Users of an electronic pipette pick its working mode with this dial, in gloves and often with one finger. It turns an encoder with twelve clicks, 30° apart, at 10 N mm each.

Measure from the bezel's surface on the encoder's axis, in mm, positive outward. The encoder's shaft is 4 across, with a flat 1.3 from the axis. The flat begins at −4.9 and the shaft ends at +1.5. It comes up through a 7.1 hole in the bezel, which is 3 thick, and a 7.2 hole in the cover behind. The encoder's body starts at −5.2. The display's window begins 12.3 from the axis, and must stay uncovered. The bezel falls away slightly to both sides.

The display shows the mode, so no pointer is needed. There must be no slack between dial and shaft. It is wiped with 70% ethanol. 6,000 a year.

At 21.5 mm across, the dial stays 1.5 mm short of the window, and a click needs only 10 / 10.75 = 0.9 N at the rim. One gloved finger can do that if it does not slip, so 18 flutes, 0.5 to 0.75 mm deep in its side, leave ribs round the edge.

It is moulded in PBT and painted silver over a primer, as paint holds less well on PBT than on PC. The mould opens along the axis and parts under the rim, out of sight.

A low dome, 3.8 mm high in the middle, is hollow underneath to keep its wall even. The rim runs 0.3 mm above the bezel. A 6.6 mm hub reaches down through the bezel to −4.6, clear of the encoder's body, and gives the shaft 6.1 mm of grip. Its D-shaped bore is 0.04 mm tight. A small crush rib on the flat takes up what tolerance remains, so that the dial has no slack and needs no screw or glue.

This fit rules out PC. It keeps the hub stretched by up to 0.04 / 4 = 1%, and the rib adds to that, while PC that meets alcohol should stay under about 0.5%. Ethanol that runs in round the hub could crack it, and the dial would then work loose. Ethanol does not crack PBT, which yields only at some 4%. The mould is cut for PBT's greater shrinkage, some 1.5 to 2% against PC's 0.5 to 0.7%.

CAD program (build123d, mm):

```python
"""Dial."""

from build123d import *

DRAFT = 0.6
PRESS = 0.08
TRAY_W = -4.6
DIAL_D = 21.5
DIAL_RIBS = 18
DIAL_HUB = 6.6
SHAFT_D = 4
SHAFT_FLAT = 1.3
SHAFT_TOP = 1.5
CUT = Mode.SUBTRACT


def blocks(places, size, start, end, mode=Mode.ADD, taper=DRAFT, plane=Plane.XY):
    """Rectangular ribs or pockets, of that size at start, that narrow toward end."""
    with BuildSketch(plane.offset(start)) as section:
        with Locations(*places):
            Rectangle(*size)
    extrude(section.sketch, end - start, taper=taper, mode=mode)


def d_shaft(d, start, end, mode=Mode.ADD):
    with BuildSketch(Plane.XY.offset(start)) as section:
        Circle(d / 2)
        with Locations((0, SHAFT_FLAT + d - SHAFT_D / 2)):
            Rectangle(d, d, mode=CUT)
    extrude(section.sketch, end - start, mode=mode)


rim = DIAL_D / 2
with BuildPart() as flute:
    with BuildSketch(Plane.XY.offset(5)):
        with Locations((rim + 0.2, 0)):
            Circle(1.2)
    extrude(amount=-5, taper=3)
    with Locations((rim - 1.5, 0, 3.3)):
        Cone(0.25, 1.3, 5, rotation=(0, 100, 0))
with BuildPart() as dial:
    with BuildSketch(Plane.XZ):
        with BuildLine():
            dome = TangentArc((0, 3.8), (rim - 0.5, 2.7), tangent=(1, 0))
            Polyline(dome @ 1, (rim, 0.3), (rim - 2.2, 0.3), (rim - 2.5, 1.3), (DIAL_HUB / 2, 1.8), (DIAL_HUB / 2 - 0.1, TRAY_W), (0, TRAY_W), dome @ 0)
        make_face()
    revolve()
    with PolarLocations(0, DIAL_RIBS, 180 / DIAL_RIBS):
        add(flute.part, mode=CUT)
    d_shaft(SHAFT_D - PRESS / 2, TRAY_W, SHAFT_TOP, CUT)  # a press fit for PBT; ethanol would crack PC here
    blocks([(0, SHAFT_FLAT)], (0.6, 0.3), SHAFT_TOP, TRAY_W + 1, taper=0)  # crush rib

result = dial.part
```
